- Right wall of a hanging crockery cabinet, 1,480 mm high. It carries about 400 N down to two hanging rails.
- Datum: outer front edge at mid-height. Depths run rearward.
- Top and bottom boards: 18 thick, 377 deep, centred at ±699. Their ends stop 12 inside the outer face.
- Hanging rails: 70 x 18, centred at ±655, depth 359 to 377, ends as above. One front edge is rounded to 6, toward mid-height.
- Back: 6 thick, from depth 377. Its edge is 6.2 inside the outer face. Screws (3 x 25) 12 inside, every 200 from −600 to 600.
- Front frame: 8 mm dowels project 18, 9 inside, at 0, ±250, ±500.
- Shelf pins: 5 mm, depths 52 and 340, at ±224 and 32 above and below.
- Cornice screws (3 mm) enter the top 23, at depths 38, 188, 338.
- Latch-block screws (3.5 mm) enter the inner face 13, depth 50, at ±30.
- Indoor, 8 to 12% moisture. 60 a year.

Nearly everything in the cabinet lands on this panel, so I want one piece that a router can cut from one face, with the screw pilots left to a jig and the dowel holes bored through the front frame once it is glued on. I choose edge-glued pine, 18 mm thick and 383 deep, with the grain upright.

The housings for the boards and rails are 6 mm deep, a third of the thickness, and leave 12 mm behind them. They are 0.2 mm wider than the pieces they take, for glue. The corner of each rail pocket keeps a 6 mm radius, which suits the cutter and the rail's rounded edge. Above the lower rail's rounded edge, the side bears on 6 x 12 mm of flat; at 200 N that is 2.8 MPa.

The rear rebate is 12 wide and 6 deep, so the back lies flush and 6 mm of pine hides its edge. Pin holes are 10 deep and leave 8 mm. They come in threes, 32 mm apart, so each shelf can move one step up or down. The pilots for the latch block stop 4 mm short of the visible outer face.

The model, in CadQuery:

```python
"""Right side."""

import cadquery as cq

BOTH = (-1, 1)
WIDTH, DEPTH, HEIGHT = 600, 405, 1480
MID = HEIGHT / 2
PANEL = 18
STOCK = 22  # thickness of face frame and door
FIT = 0.2  # room for glue in a joint
HOUSING = 6  # depth of the cross grooves in the sides
BACK_T, BACK_LAP = 6, 12  # plywood back and its rebate
HANGER_W, HANGER_R = 70, 6  # hanging rails
INSIDE = WIDTH - 2 * PANEL
SIDE_D = DEPTH - STOCK
BOARD_D = SIDE_D - BACK_T
FRAME_W = 50
OPEN_H = HEIGHT - 2 * FRAME_W
BOARD_Z = (OPEN_H + PANEL) / 2  # top and bottom lie flush with the opening
GLUE_ROOM = 1
DOWEL_D, DOWEL_PITCH = 8, 250
DOWEL_L, DOWEL_BLIND = 40, 16  # length, and grip in the frame at the cabinet's left; here the frame takes 22, so the holes have 7 to spare
DOWEL_HOLE = DOWEL_L - DOWEL_BLIND + GLUE_ROOM
DOWEL_ZS = [i * DOWEL_PITCH for i in range(-2, 3)]
FILLET, OVOLO, BAND, FASCIA = 4, 5, 3, 10
TIER = FILLET + OVOLO + BAND + FASCIA
RETURN_YS = (60, 210, 360)  # cornice screws, from the front of the face frame
BACK_SCREW = (3, 25)
CORNICE_SCREW = (3, 45)
BLOCK_SCREW = (3.5, 45)
PILOT = {3: 2, 3.5: 2.5}
BACK_X = INSIDE / 2 + BACK_LAP / 2
BACK_ZS = [i * 200 for i in range(-3, 4)]
HANGER_Z = (OPEN_H - HANGER_W) / 2
LATCH_L = 80
TIP_L = 4
STROKE = 4
STRIKE_T = 2
LATCH_Y = STOCK + STRIKE_T + TIP_L + STROKE
MOUNT_T = FRAME_W - PANEL
MOUNT_HOLES = (-30, 30)
MOUNT_HOLE_Y = LATCH_Y + LATCH_L / 2 - STOCK
STOP_T = STOCK
PIN_D, PIN_DEPTH, PIN_PITCH = 5, 10, 32
PIN_YS = [STOP_T + 30 + i * PIN_PITCH for i in (0, 9)]
SHELF_ZS = [s * 7 * PIN_PITCH for s in BOTH]
PIN_ZS = [z + i * PIN_PITCH for z in SHELF_ZS for i in (-1, 0, 1)]


def drills(face, points, d, depth):
    """Cutters for blind holes that go down from a face."""
    return face.pushPoints(points).circle(d / 2).extrude(-depth)


def pilot(screw, through):
    """Diameter and depth of the pilot hole for a screw that first passes another piece."""
    return PILOT[screw[0]], screw[1] - through + 1


def make_left_side():
    """Origin: middle of the outer front edge."""
    inner = cq.Workplane("YZ", origin=(PANEL, 0, 0))
    front = cq.Workplane("XZ")
    rebate = cq.Workplane("ZX", origin=(0, BOARD_D, 0))

    housings = (
        inner.pushPoints([(SIDE_D / 2, s * BOARD_Z) for s in BOTH])
        .rect(SIDE_D, PANEL + FIT)
        .extrude(-HOUSING)
    )
    hangers = (
        cq.Workplane("YZ", origin=(PANEL, 0, 0))
        .pushPoints([(BOARD_D - PANEL, s * HANGER_Z) for s in BOTH])
        .rect(PANEL + BACK_T, HANGER_W + FIT, centered=(False, True))
        .extrude(-HOUSING)
        .edges("|X and <Y")
        .filter(lambda e: abs(e.Center().z) < HANGER_Z)
        .fillet(HANGER_R)
    )
    back = (
        cq.Workplane()
        .box(2 * BACK_LAP, BACK_T, HEIGHT, centered=(True, False, True))
        .translate((PANEL, BOARD_D, 0))
    )
    pins = drills(
        cq.Workplane("YZ", origin=(PANEL, 0, 0)),
        [(y, z) for y in PIN_YS for z in PIN_ZS],
        PIN_D,
        PIN_DEPTH,
    )
    dowels = drills(front, [(PANEL / 2, z) for z in DOWEL_ZS], DOWEL_D, DOWEL_HOLE)
    back_screws = drills(
        rebate,
        [(z, WIDTH / 2 - BACK_X) for z in BACK_ZS],
        *pilot(BACK_SCREW, BACK_T),
    )
    return (
        cq.Workplane()
        .box(PANEL, SIDE_D, HEIGHT, centered=(False, False, True))
        .cut(housings)
        .cut(hangers)
        .cut(back)
        .cut(pins)
        .cut(dowels)
        .cut(back_screws)
    )


cornice_screws = drills(
    cq.Workplane("XY", origin=(0, 0, MID)),
    [(-PANEL / 2, y - STOCK) for y in RETURN_YS],
    *pilot(CORNICE_SCREW, TIER),
)
block_screws = drills(
    cq.Workplane("ZY", origin=(-PANEL, 0, 0)),
    [(z, MOUNT_HOLE_Y) for z in MOUNT_HOLES],
    *pilot(BLOCK_SCREW, MOUNT_T),
)
side = make_left_side().mirror("YZ").cut(cornice_screws).cut(block_screws)

result = side
```
